The navigation camera of an indoor vehicle looks out through a 36.3 mm hole in a 1.5 mm painted steel cover. Its lens barrel, 23 mm across, is centred in the hole and ends flush with the cover's outer face; the camera's body begins 30 mm behind that face. We need a ring that hides the cut edge and the gap round the barrel. It must not touch the lens, and must leave the view free to 45° from the axis at any point of the barrel's end. It carries no load and is wiped with mild detergent. The yearly need is 50.

Fifty unloaded rings don't pay for a mould, so this one is printed in ABS. A 36 mm neck drops into the hole with 0.3 mm of play and runs 8 mm back, which centres the ring while its glue sets. The 42 mm rim covers the cut edge by almost 3 mm all round and stands 2.5 mm proud. The bore is 26 mm, so the barrel has 1.5 mm of air on every side. Toward the front it flares at 45° to 30 mm, which keeps the rim out of the view. The shape also suits the printer: face down, the rim lies on the bed, the flare closes at 45° and the neck is narrower than the rim, so nothing needs support. The neck's end has a small chamfer to find the hole.

The part in OpenSCAD (millimetres):

```openscad
// Camera bezel.

$fn = 96;

EYE_D = 42;
EYE_NECK = 36;
EYE_BORE = 26;

BEZEL_RIM = 2.5;
BEZEL_L = 8;
BEZEL = [[EYE_BORE + 4, BEZEL_RIM], [EYE_D - 2, BEZEL_RIM], [EYE_D, BEZEL_RIM - 1], [EYE_D, 0], [EYE_NECK, 0],
         [EYE_NECK, 0.5 - BEZEL_L], [EYE_NECK - 1, -BEZEL_L], [EYE_BORE, -BEZEL_L], [EYE_BORE, BEZEL_RIM - 2]];

// Revolves (diameter, z) points about z.
module turned(profile) {
    rotate_extrude()
        polygon([for (p = profile) [p[0] / 2, p[1]]]);
}

turned(BEZEL);
```
